Keep a ratchet's click pressed into its teeth, with about 0.2 N at rest, so that a wound mainspring cannot slip.

The datum is the axis of a fixed stud, 3 mm across, with a 0.4 mm hole drilled level through its middle. The click's back must be touched by the end of your spring. At rest the middle of the wire's end lies 12.65 mm from the stud's axis, 15.3° to the left of the direction in which the hole points; the click's back is half the wire's thickness further left. All of this lies in one plane, parallel to the movement's plate. As each tooth passes, the click swings back and pushes the contact point away by 0.6 mm; one winding means several dozen teeth. The force should stay well below 1 N, or winding feels rough.

Indoors, lightly oiled. 150 a year.

A single piece of 0.4 mm spring wire fits the stud's hole and needs no other fixing than solder. A tail of 1.4 mm lies behind the stud's axis, so the wire is held across nearly the whole stud.

It runs straight out for 3 mm, then bends by 20°, on a 3 mm radius, toward the click. The bend brings the tip to the contact point and is also where the preload is set: it is made 2° further than it sits. Over the 9.8 mm beyond the bend that is 0.34 mm at the tip.

The free length from the stud's side is about 11.3 mm, so the wire gives 3 × 258 / 11.3³ = 0.54 N per mm. That makes 0.18 N at rest and 0.51 N as a tooth passes.

The highest stress is then 0.51 × 11.3 / 0.0063 = 910 MPa at the stud, well inside what hard-drawn wire of this size bears.

The part in CadQuery (millimetres):

```python
"""Click spring, drawn as it sits, with its knee at 20 degrees. Bend the knee to 22, so that the tip presses the click in.
The origin is on the stud's axis, and X points along its hole."""

import math
import cadquery as cq


def polar(centre, radius, angle):
    return (centre[0] + radius * math.cos(math.radians(angle)), centre[1] + radius * math.sin(math.radians(angle)))


def bearing(a, b):
    return math.degrees(math.atan2(b[1] - a[1], b[0] - a[0]))


def swung(point, centre, angle):
    return polar(centre, math.dist(point, centre), bearing(centre, point) + angle)


def seen_from(origin, point):
    return (point[0] - origin[0], point[1] - origin[1], *point[2:])


CLICK_STUD = (12.4, -5.5)
CLICK_WIRE_TIP = (10.06, 6.93)
CLICK_WIRE, WIRE_TAIL, CLICK_KNEE, CLICK_KNEE_R, CLICK_KNEE_ANGLE = 0.4, 1.4, 3, 3, 20
CLICK_WIRE_WAY = (bearing(CLICK_STUD, CLICK_WIRE_TIP) - CLICK_KNEE_ANGLE
                  + math.degrees(math.asin(CLICK_KNEE * math.sin(math.radians(CLICK_KNEE_ANGLE)) / math.dist(CLICK_STUD, CLICK_WIRE_TIP))))
CLICK_WIRE_PATH = [(-WIRE_TAIL, 0), (CLICK_KNEE, 0), swung(seen_from(CLICK_STUD, CLICK_WIRE_TIP), (0, 0), -CLICK_WIRE_WAY)]

tail, knee, tip = CLICK_WIRE_PATH
setback = CLICK_KNEE_R * math.tan(math.radians(CLICK_KNEE_ANGLE / 2))  # from the knee's corner to each end of its bend

path = (
    cq.Workplane("XY")
    .moveTo(*tail)
    .lineTo(knee[0] - setback, knee[1])
    .tangentArcPoint(polar(knee, setback, CLICK_KNEE_ANGLE), relative=False)
    .lineTo(*tip)
)

result = cq.Workplane("YZ").workplane(offset=tail[0]).circle(CLICK_WIRE / 2).sweep(path)
```
